Rope guide rollers on the grab's head need a fixed pin to turn on. The roller sits between two 15 mm plates whose outer faces are 300 mm apart.

From the first plate's outer face: that plate has a round 40.2 mm hole. The second has the same hole with a flat 17.2 mm from its centre. The roller turns on two 40 mm bronze bushes, and the space between them lies from 66 to 234 mm. The welded box varies in width, so allow for about 4 mm of shim rings, 40 × 50 mm, outside the second plate.

A rope pulling askew loads the roller with 12.6 kN. Grease enters at the first plate through an R 1/4 nipple. It runs wet and gritty. Please plan for 160 a year.

Each bush passes half the load, 6.3 kN, about 34 mm from the middle of its plate. On a 39.8 mm pin that is some 35 MPa, so wear matters more than strength. 42CrMo4 is turned, hardened where the bushes run, and ground.

A head 52 mm across and 6 mm thick stops the pin at the first plate. A circlip holds the other end, in a groove that begins 304.5 mm from under the head: 300 for the box, 4 for shims and 0.5 of float. The pin ends 7 mm beyond the groove's start.

A flat 17 mm from the axis is milled over the last 30 mm. It fits the flatted hole and keeps the pin from turning with the roller, which would wear the plates.

The nipple screws into the head. An 11.8 mm bore leads to a 6 mm cross hole 120 mm from under the head, well inside the space between the bushes.

The part in build123d (millimetres):

```python
"""Roller pin. From under its head at z = 0."""

from build123d import *

PIN_PLAY = 0.2
NIPPLE_D = 13.16
NIPPLE_THREAD = 14
GREASE_D, GREASE_DEPTH, GREASE_CROSS_D, GREASE_CROSS_AT = 11.8, 134, 6, 126
LEAD_IN = 1
GUIDE_IN, GUIDE_T = 135, 15
ROLLER_PIN_D, ROLLER_PIN_HEAD, ROLLER_PIN_HEAD_T, ROLLER_PIN_TAIL = 40, 52, 6, 7
SHIM_PACK = 4
ROLLER_PIN_FLOAT = 0.5
ROLLER_PIN_GRIP = 2 * (GUIDE_IN + GUIDE_T) + SHIM_PACK + ROLLER_PIN_FLOAT
ROLLER_FLAT = 17
ROLLER_FLAT_LENGTH = 30
CIRCLIP_GROOVE_D = 37.5
CIRCLIP_GROOVE_W = 1.85


def sleeve(outside, bore, length, lead_in=LEAD_IN):
    """A turned ring from z = 0, with all four edges broken."""
    with BuildPart() as ring:
        with BuildSketch():
            Circle(outside / 2)
            Circle(bore / 2, mode=Mode.SUBTRACT)
        extrude(amount=length)
        if lead_in:
            chamfer(ring.edges().filter_by(GeomType.CIRCLE), lead_in)
    return ring.part


with BuildPart() as pin:
    with BuildSketch():
        Circle(ROLLER_PIN_HEAD / 2)
    extrude(amount=ROLLER_PIN_HEAD_T)
    with BuildSketch():
        Circle((ROLLER_PIN_D - PIN_PLAY) / 2)
    extrude(amount=-ROLLER_PIN_GRIP - ROLLER_PIN_TAIL)
    rims = pin.edges().filter_by(GeomType.CIRCLE).sort_by(Axis.Z)
    chamfer([rims[0], rims[-1]], LEAD_IN)
    add(Pos(0, 0, -ROLLER_PIN_GRIP - CIRCLIP_GROOVE_W) * sleeve(ROLLER_PIN_HEAD, CIRCLIP_GROOVE_D, CIRCLIP_GROOVE_W, 0), mode=Mode.SUBTRACT)
    with Locations((0, -ROLLER_FLAT, -ROLLER_PIN_GRIP - ROLLER_PIN_TAIL)):
        Box(ROLLER_PIN_D, ROLLER_PIN_D, ROLLER_FLAT_LENGTH, align=(Align.CENTER, Align.MAX, Align.MIN), mode=Mode.SUBTRACT)
    with Locations((0, 0, ROLLER_PIN_HEAD_T)):
        CounterBoreHole(GREASE_D / 2, NIPPLE_D / 2, NIPPLE_THREAD, GREASE_DEPTH)
    with BuildSketch(Plane.YZ):
        with Locations((0, ROLLER_PIN_HEAD_T - GREASE_CROSS_AT)):
            Circle(GREASE_CROSS_D / 2)  # opens between the two bushes
    extrude(amount=ROLLER_PIN_D, mode=Mode.SUBTRACT)

result = pin.part
```
